In a walking robot, both legs swing sideways about fore-and-aft axes. This part carries the front bearings of those axes. Datum: midway between the axes, on the pelvis block's front face; x forward, y left, z up.

- Bearings: two drawn needle cups, 28 mm outside and 10 mm wide, at y ±116, z 0.
- Pelvis block: face from y −53 to 53 and z −4 to 38. It has M5 threads at y ±30 and ±45, z 14 and 30, and 6 mm dowels at y ±16, z 31, standing 8 mm proud.
- A retaining ring in front of each cup needs four M2.5 threads on a 17.5 mm radius, at 45° to the axes.
- The swinging hip cradles end at x −1.
- Load: 4.2 kN up or down on either bearing.
- The bearings must line up with drives at the back of the pelvis.
- 100 a year.

The load hangs far outside the block, so this is a beam with two arms. I mill it from 10 mm 7075-T6 plate, as thick as the needle cups are wide.

The arm is shallowest at y 60, about 42 mm. There the bending stress is 4,200 × 56 / (10 × 42² / 6) = 80 N/mm², low for this alloy. Round each cup the eye has a 22 mm radius, which leaves 8 mm of wall for the press fit and the ring's threads.

The cup seats are bored 0.025 mm under size, with a chamfer in front where the cups enter. They are bored in the same set-up as the dowel holes, because the dowels carry the alignment to the drives behind. The dowel holes go through and slide on easily. Eight M5 heads sink into counterbores, with 4.5 mm of plate under each.

The part in CadQuery (millimetres):

```python
"""Pelvis front plate. The origin lies midway between the axes, 60 mm behind the pelvis block's front face."""

import math
import cadquery as cq

HIP_Y = 116
CUP_PRESS = 0.025
DOWEL_EASY = 0.03
LEAD_IN = 0.4


def ring_of(radius, count, start=0, centre=(0, 0)):
    turns = [math.radians(start + 360 * k / count) for k in range(count)]
    return [(centre[0] + radius * math.cos(t), centre[1] + radius * math.sin(t)) for t in turns]


def both(*points):
    """The points, then their mirror images in the first coordinate, so that half an outline closes."""
    return [*points, *[(-p[0], *p[1:]) for p in reversed(points) if p[0]]]


PLATE = 10
PELVIS_FRONT = 60
FRONT_SCREW = (5.5, 9.2, 4.5)  # M5: clearance hole, counterbore, grip
FRONT_FIX = both((30, 30), (45, 30), (30, 14), (45, 14))
FRONT_DOWEL = 6
FRONT_DOWELS = both((16, 31))  # they line the hip pivots up with the roll drives
PIVOT_NEEDLE = (22, 28, 10)  # HK2210 on each hip pivot: journal, outside, width
PIVOT_SCREW = 2.5
PIVOT_FIX = [point for y in (HIP_Y, -HIP_Y) for point in ring_of(17.5, 4, 45, (y, 0))]


def round_circles(workplane, circles):
    """The outline that runs anticlockwise round circles (x, y, radius), as a belt would; a negative radius hollows it."""
    normals = []
    for (x0, y0, r0), (x1, y1, r1) in zip(circles, circles[1:] + circles[:1]):
        normals.append(math.atan2(y1 - y0, x1 - x0) - math.acos((r0 - r1) / math.hypot(x1 - x0, y1 - y0)))
    for k, (x, y, r) in enumerate(circles):
        sweep = (normals[k] - normals[k - 1]) % math.tau - (r < 0) * math.tau
        start, middle, end = [(x + r * math.cos(normals[k - 1] + sweep * f), y + r * math.sin(normals[k - 1] + sweep * f)) for f in (0, 0.5, 1)]
        workplane = workplane.lineTo(*start) if k else workplane.moveTo(*start)
        workplane = workplane.threePointArc(middle, end)
    return workplane.close()


pivots, seat = both((HIP_Y, 0)), PIVOT_NEEDLE[1] - CUP_PRESS
hole, bore, grip = FRONT_SCREW

plate = round_circles(
    cq.Workplane("YZ", origin=(PELVIS_FRONT, 0, 0)),
    both((42, -16, 12), (60, -4, -5), (HIP_Y, 0, 22), (60, 33, 10)),
).extrude(PLATE)

# needle bearing seats, with a chamfer at the mouth
plate = plate.faces(">X").workplane(origin=(0, 0, 0)).pushPoints(pivots).cskHole(seat, seat + 2 * LEAD_IN, 90)
plate = plate.faces(">X").workplane(origin=(0, 0, 0)).pushPoints(FRONT_FIX).cboreHole(hole, bore, PLATE - grip)
plate = plate.faces(">X").workplane(origin=(0, 0, 0)).pushPoints(FRONT_DOWELS).hole(FRONT_DOWEL + DOWEL_EASY)
plate = plate.faces(">X").workplane(origin=(0, 0, 0)).pushPoints(PIVOT_FIX).hole(PIVOT_SCREW)

result = plate
```
